Four plastic knuckles in a row make up the hinge of a cleanroom box's lid. They belong alternately to the lid and the base, and this pin joins them.

- Knuckles: 80 mm from end to end, each about 20 mm long, with 0.5 mm between them. All bores are 6.2 mm.
- Entry end, the datum: a recess 8.4 mm across and 2 mm deep in the first knuckle.
- The pin must stay fast in that first knuckle and turn freely in the knuckles of the other leaf.
- It is pushed in from the entry end and must not stick out at the far end.
- Load across it: about 45 N when the open lid rests on its stop.
- No lubricant. Washed in deionised water at up to 60 °C.
- Needed: 20,000 a year.

Water and no grease call for stainless steel, here 304, passivated. At 20,000 a year a headed wire pin wastes less metal than one turned from bar, and the head and shank come in two blows.

The shank is 6 mm, which leaves 0.2 mm in the bores. Strength does not decide it: 45 N over 28 mm² is under 2 MPa.

A knurl under the head fixes the pin without a clip. Its crests stand at 6.5 mm, 0.3 mm over the bore, and it is 12 mm long, so it ends inside the first knuckle and the rest turns freely.

The head, 8 mm across and 2.5 mm high, sits in the recess and sets the depth. From there the shank runs 75 mm and ends 3 mm short of the far face. A tapered tip finds the next bore.

The part in FreeCAD (millimetres):

```python
"""Hinge pin. Knurled under its head, so that it is fast in the first knuckle only.

The origin is under the head, on the floor of the recess, 2 mm in from the entry end. The shank points down, along -z.
"""

import FreeCAD as App
import Part
from FreeCAD import Vector

PIN_D = 6
PIN_LENGTH = 75
HEAD_D = 8
HEAD = 2.5
KNURL_D = 6.3
KNURL_LENGTH = 12
PIN_PROFILE = [(0, HEAD), (HEAD_D / 2 - 2, HEAD), (HEAD_D / 2, HEAD - 1), (HEAD_D / 2, 0), (KNURL_D / 2, 0), (KNURL_D / 2, -KNURL_LENGTH),
               (PIN_D / 2, -KNURL_LENGTH - 0.5), (PIN_D / 2, 0.8 - PIN_LENGTH), (PIN_D / 2 - 0.5, -PIN_LENGTH), (0, -PIN_LENGTH)]

# the knurl is drawn as its blank, and its crests rise to 6.5
points = [Vector(x, 0, z) for x, z in PIN_PROFILE]
profile = Part.Face(Part.makePolygon(points + points[:1]))
pin = profile.revolve(Vector(0, 0, 0), Vector(0, 0, 1), 360)

result = pin
Part.show(result)
```
